- Stiffens the hood of a dredging head, and closes one side of the sump that the pump sucks from.
- Datum: the auger's axis, seen from the side.
- Hood: the underside of its top is 101 above; the inner face of its back is 335 behind and ends 11 above. The bend between them has an inside radius of 6.
- Trough: an upright wall 107 behind, above the axis; below it, a curve of radius 107.
- Sump: a sheet 144 wide, its floor's underside 68 below, its back 255 behind.
- The neck that carries the head has 5 mm flanges, with outer faces 77 from the centre plane.
- Load: 350 N m from each flange.
- Wet sludge; 60 a year.

The neck's load arrives in two flanges and has to reach the trough without bending the hood's thin top. A plate in line with each flange takes it straight on. The sump fits between the two plates, so they are its side walls as well, and no separate ones are needed.

It is 5 mm S355, like the flange it continues. The shallowest place is at the hood's back, where 82 mm of depth gives 350,000 / (5 × 82² / 6) = 62 MPa.

The front edge follows the trough, straight above the axis and curved below, for a close weld. The lower edge is flush with the sump's floor. From the sump's rear corner a straight slant rises to the end of the hood's back. The upper rear corner is cut off by 8 mm to clear the bend. It is flat and laser-cut, and turned over it fits the other side.

The model, in build123d:

```python
"""Hood rib. Carries the neck's load on to the trough, and is a side of the sump."""

import math
from build123d import *

SKIN = 5
HOOD_X0 = 1490
HOOD_Z0 = 110
HOOD_Z = 205
AUGER_X = 1830
AUGER_Z = 99
AUGER_R = 95
TROUGH_R = AUGER_R + 7
SUMP_X0 = 1575
SUMP_Z = 36
CUT = Mode.SUBTRACT


def polar(r, angle):
    return r * math.cos(math.radians(angle)), r * math.sin(math.radians(angle))


def wrapped(*rounds):
    """An outline drawn tight round circles (x, y, radius), anticlockwise; (x, y) is a corner."""
    rounds = [(*r, 0)[:3] for r in rounds]
    pairs = list(zip(rounds, rounds[1:] + rounds[:1]))
    ways = [math.degrees(math.atan2(b[1] - a[1], b[0] - a[0]) - math.acos((a[2] - b[2]) / math.dist(a[:2], b[:2]))) for a, b in pairs]
    rim = lambda c, way: Vector(c[:2]) + Vector(polar(c[2], way))
    with BuildSketch() as outline:
        with BuildLine():
            for (a, b), before, way in zip(pairs, ways[-1:] + ways, ways):
                if a[2]:
                    ThreePointArc(rim(a, before), rim(a, before + (way - before) % 360 / 2), rim(a, way))
                Line(rim(a, way), rim(b, way))
        make_face()
    return outline.sketch


def span(x0, x1, y0, y1):
    return wrapped((x0, y0), (x1, y0), (x1, y1), (x0, y1))


HOOD_ROOF, TROUGH_BACK = HOOD_Z - SKIN - AUGER_Z, -TROUGH_R - SKIN  # from the auger's axis

back, floor = HOOD_X0 + SKIN - AUGER_X, SUMP_Z - SKIN - AUGER_Z
with BuildPart() as rib:
    with BuildSketch():
        add(wrapped((back, HOOD_Z0 - AUGER_Z), (SUMP_X0 - AUGER_X, floor), (0, floor), (0, HOOD_ROOF), (back + 8, HOOD_ROOF), (back, HOOD_ROOF - 8)))
        Circle(TROUGH_R + SKIN, mode=CUT)
        add(span(TROUGH_BACK, 0, 0, HOOD_ROOF), mode=CUT)
    extrude(amount=SKIN)

result = rib.part
```
